Needed: a holder for the main switch and a small cooling fan on the rear flank of a delivery robot, 60 a year. The outer skirt comes off for service, while switch and fan stay on the robot and wired.

Datum: the underside of the 4 mm deck above, and the plane that touches the skirt's outside (radius 223 mm, 3 mm thick) in front of the switch.

- Switch axis 24 mm below the deck. The skirt has an opening of 42 x 34 mm there.
- Switch body 42 x 28 x 30 mm, with two M3 threads 35 mm apart. Its 27 mm knob is fitted beforehand and stands 20 mm above the body's face. It must not project from the skirt.
- Fan axis 68 mm below the deck, behind a grille 39 mm across. The fan is 40 x 40 x 10 mm with holes at 32 mm pitch, and a 1 mm guard behind it.
- The deck has 4.5 mm holes 27.5 mm inward, one in line with the switch and one 18 mm to its left, seen from outside. To its right a frame post stands on the deck.
- A hand presses the knob with 50 N.

To stay behind when the skirt leaves, the housing hangs from the deck and only stands close to the skirt. Pocket and fan seat face outward and the flange faces up, so I sinter them as one piece in PA12.

The pocket is 42 x 34 mm. Its floor lies 20 mm behind the skirt's outside, and its back is 3 mm thick. The switch body sits behind that back, so the knob ends 3 mm inside the skirt's outer face. The 27.6 mm hole lets the switch go in from behind with its knob on.

The fan seat ends 14 mm behind the skirt's outside. A recess that reaches 5.5 mm behind it lets air spread behind the whole grille, and the 8.5 mm left over holds 8 mm of each fan screw.

The flange is 9.5 mm thick. A 50 N press, 24 mm below the deck, pries on its inner edge, 6.5 mm from the screws: 185 N, or about 92 N on each 3.5 mm screw. The front is trimmed to a radius of 219 mm, and the skirt's inside lies at 220 mm. The 1 mm between them is more than the 0.3 mm or so that sintered PA12 strays; with a gap of only 0.1 mm the housing could press on the skirt.

The model, in FreeCAD:

```python
"""Switch housing. The pocket of the main switch, and the seat of the fan under it; it hangs from the deck, and stays there when the skirt comes off.
The origin lies on the floor in the middle of the robot, with z up and the robot's front toward -y; the underside of the deck is at z = 209."""

import math
import FreeCAD as App
import Part
from FreeCAD import Vector

RADIUS = 223
WALL = 3
SKIRT_GAP = 1  # sintered PA12 strays by 0.3 or so
DECK_TOP = 213
SWITCH_ANGLE, SWITCH_Z, SWITCH_POCKET, SWITCH_SCREW_X, FAN_Z, FAN_PITCH = -132.5, 185, (42, 34, 20), 17.5, 141, 32
DECK_T = 4
DECK_Z = DECK_TOP - DECK_T
CLEAR = {2.2: 2.6, 2.9: 3.4, 3: 3.4, 3.5: 4.2, 4: 4.5, 5: 5.5, 6: 6.6}
PILOT = {2.2: 1.8, 2.9: 2.3, 3.5: 2.8}


def four(x, y):
    return [(-x, -y), (x, -y), (-x, y), (x, y)]


def polar(radius, angle):
    """A point of the plan, at an angle from the front toward +x."""
    return radius * math.sin(math.radians(angle)), -radius * math.cos(math.radians(angle))


def facing(angle, z, radius=RADIUS):
    """The plane that touches the round body at that angle, z outward and y up."""
    turn = App.Rotation(Vector(0, 0, 1), angle) * App.Rotation(Vector(1, 0, 0), 90)
    return App.Placement(Vector(*polar(radius, angle), z), turn)


def block(width, height, depth, plane, y=0, radius=0):
    """A block from the plane inward by depth, its middle at y, its corners rounded by radius."""
    shape = Part.makeBox(width, height, depth, Vector(-width / 2, y - height / 2, -depth))
    if radius:
        corners = [e for e in shape.Edges if abs(e.CenterOfMass.z + depth / 2) < 1e-6]
        shape = shape.makeFillet(radius, corners)
    return shape.transformed(plane.toMatrix())


def holes(piece, d, points, z=0, depth=None, plane=App.Placement()):
    """Round holes into the piece: through, or from z down by depth (up, if it is negative)."""
    length = abs(depth) if depth else 2000
    bottom = min(z, z - depth) if depth else z - length / 2
    drills = [Part.makeCylinder(d / 2, length, Vector(x, y, bottom)).transformed(plane.toMatrix()) for x, y in points]
    return piece.cut(drills)


def housing_screws():
    """Set to one side, where a driver clears the frame post."""
    points = [facing(SWITCH_ANGLE, DECK_Z).multVec(Vector(u, 0, -27.5)) for u in (-18, 0)]
    return [(p.x, p.y) for p in points]


wide, high, deep = SWITCH_POCKET
switch, fan = facing(SWITCH_ANGLE, SWITCH_Z), facing(SWITCH_ANGLE, FAN_Z)

housing = block(wide + 6, high + 6, deep + WALL, switch)
housing = housing.fuse([
    block(wide + 6, 50, 14, fan),
    block(wide + 6, 9.5, 34, facing(SWITCH_ANGLE, DECK_Z), y=-9.5 / 2),
]).removeSplitter()
housing = housing.common(Part.makeCylinder(RADIUS - WALL - SKIRT_GAP, 500, Vector(0, 0, -250)))
housing = housing.cut(block(wide, high, deep, switch, radius=2))
housing = housing.cut(block(41, 41, 5.5, fan, radius=4))
housing = holes(housing, 27.6, [(0, 0)], plane=switch)
housing = holes(housing, CLEAR[3], [(-SWITCH_SCREW_X, 0), (SWITCH_SCREW_X, 0)], plane=switch)
housing = holes(housing, 38, [(0, 0)], plane=fan)
housing = holes(housing, PILOT[2.9], four(FAN_PITCH / 2, FAN_PITCH / 2), plane=fan)
housing = holes(housing, PILOT[3.5], housing_screws(), DECK_Z, 10)

result = housing.removeSplitter()
Part.show(result)
```
